A roller chain 06B-1 (pitch 9.525 mm, roller 6.35 mm) brings the drive to a hollow spindle. The driving sprocket has 13 teeth and turns at 18 rpm; the spindle should turn at 5.2 rpm. This part is the spindle's sprocket.

The spindle is 80 mm in diameter, with an 8 x 7 x 20 key that sits 4 mm deep. A spacer ring, 92 mm outside, bears on the sprocket's upper face, which is the datum. The chain's middle runs 2.65 mm below it. The key's middle lies 12 mm below it, and a lock nut 105 mm across clamps from below at 28 mm. A guard surrounds the chain at a radius of 77 mm.

Peak torque is 85 N m. The chain gets little oil and some grinding dust. 300 a year.

18 / 5.2 is 3.46, and 3.46 x 13 gives 45 teeth. The pitch radius is then 68.3 mm, the chain's plates reach about 72.4 mm, and the guard at 77 mm stays clear. At peak the chain pulls 85 / 0.0683 = 1.24 kN.

C45 suits teeth and keyway alike. The blank is turned from tube, as most of the middle is bore; then the teeth are milled and the keyway broached. The teeth are 5.3 mm wide, narrowing to their tips so that the links drop over them.

The chain runs right under the upper face, so the whole hub lies below it, 28 mm long over all, which covers the key. Its 105 mm diameter matches the lock nut, leaves 9 mm of steel over the keyway and clears the chain's plates by more than 11 mm.

CAD program (CadQuery, mm):

```python
"""Spindle sprocket, drawn upside down: z = 0 is the chain's middle, and the upper face, the datum, lies at z = -2.65."""

import math
import cadquery as cq

BEARING_BORE = 80
FIT = 0.12
CHAIN_PITCH = 9.525
ROLLER_D = 6.35
TOOTH_W = 5.3
WHEEL_TEETH, WHEEL_D, WHEEL_HUB, WHEEL_L = 45, 141, 105, 28
SPINDLE_KEY = (8, 7, 20, 4, 144)


def polar(r, angle):
    return r * math.cos(math.radians(angle)), r * math.sin(math.radians(angle))


def turn(section):
    """Revolves a half section (radius, z) about z."""
    return cq.Workplane("XZ").polyline(section).close().revolve(360, (0, 0), (0, 1))


def keyway_top(key, bore):
    return bore / 2 + key[1] - key[3] + 0.3


def keyway(key, bore):
    return cq.Workplane("XY").box(keyway_top(key, bore), key[0], 200, centered=(False, True, True))


def pitch_radius(teeth):
    return CHAIN_PITCH / 2 / math.sin(math.pi / teeth)


def sprocket_gap(teeth, d):
    """ISO 606 tooth gap about +x: tip, middle and foot of its upper flank, and its floor."""
    seat, flank, half = 0.51 * ROLLER_D, 0.12 * ROLLER_D * (teeth + 2), math.radians(62 - 45 / teeth)
    r, rim = pitch_radius(teeth), d / 2 + 0.3
    foot, (fx, fy) = [(r - s * math.cos(half), s * math.sin(half)) for s in (seat, seat + flank)]
    far = math.hypot(fx, fy)
    tip = polar(rim, math.degrees(math.atan2(fy, fx) - math.acos((far**2 + rim**2 - flank**2) / (2 * far * rim))))
    way = (math.atan2(foot[1] - fy, foot[0] - fx) + math.atan2(tip[1] - fy, tip[0] - fx)) / 2
    return tip, (fx + flank * math.cos(way), fy + flank * math.sin(way)), foot, (r - seat, 0)


def cut_teeth(wheel, teeth, d):
    tip, middle, foot, floor = sprocket_gap(teeth, d)
    gap = (
        cq.Workplane("XY")
        .moveTo(*tip)
        .threePointArc(middle, foot)
        .threePointArc(floor, (foot[0], -foot[1]))
        .threePointArc((middle[0], -middle[1]), (tip[0], -tip[1]))
        .lineTo(d / 2 + 2, -tip[1])
        .lineTo(d / 2 + 2, tip[1])
        .close()
        .extrude(TOOTH_W / 2, both=True)
    )
    for i in range(teeth):
        wheel = wheel.cut(gap.rotate((0, 0, 0), (0, 0, 1), i * 360 / teeth))
    return wheel


def sprocket_rim(d):
    """The teeth narrow to their tips; the hub lies on +z."""
    return [(d / 2 - 4.5, -TOOTH_W / 2), (d / 2, 1.2 - TOOTH_W / 2), (d / 2, TOOTH_W / 2 - 1.2), (d / 2 - 4.5, TOOTH_W / 2)]


WHEEL_END, WHEEL_BORE = WHEEL_L - TOOTH_W / 2, BEARING_BORE + FIT
WHEEL_HUB_SIDE = [(WHEEL_HUB / 2 - 1, WHEEL_END), (WHEEL_HUB / 2, WHEEL_END - 1), (WHEEL_HUB / 2, TOOTH_W / 2)]
WHEEL_INSIDE = [(WHEEL_BORE / 2 + 1, -TOOTH_W / 2), (WHEEL_BORE / 2, 1 - TOOTH_W / 2), (WHEEL_BORE / 2, WHEEL_END)]

sprocket = turn([*sprocket_rim(WHEEL_D), *WHEEL_HUB_SIDE[::-1], *WHEEL_INSIDE[::-1]])
sprocket = cut_teeth(sprocket, WHEEL_TEETH, WHEEL_D)
sprocket = sprocket.cut(keyway(SPINDLE_KEY, BEARING_BORE))

result = sprocket
```
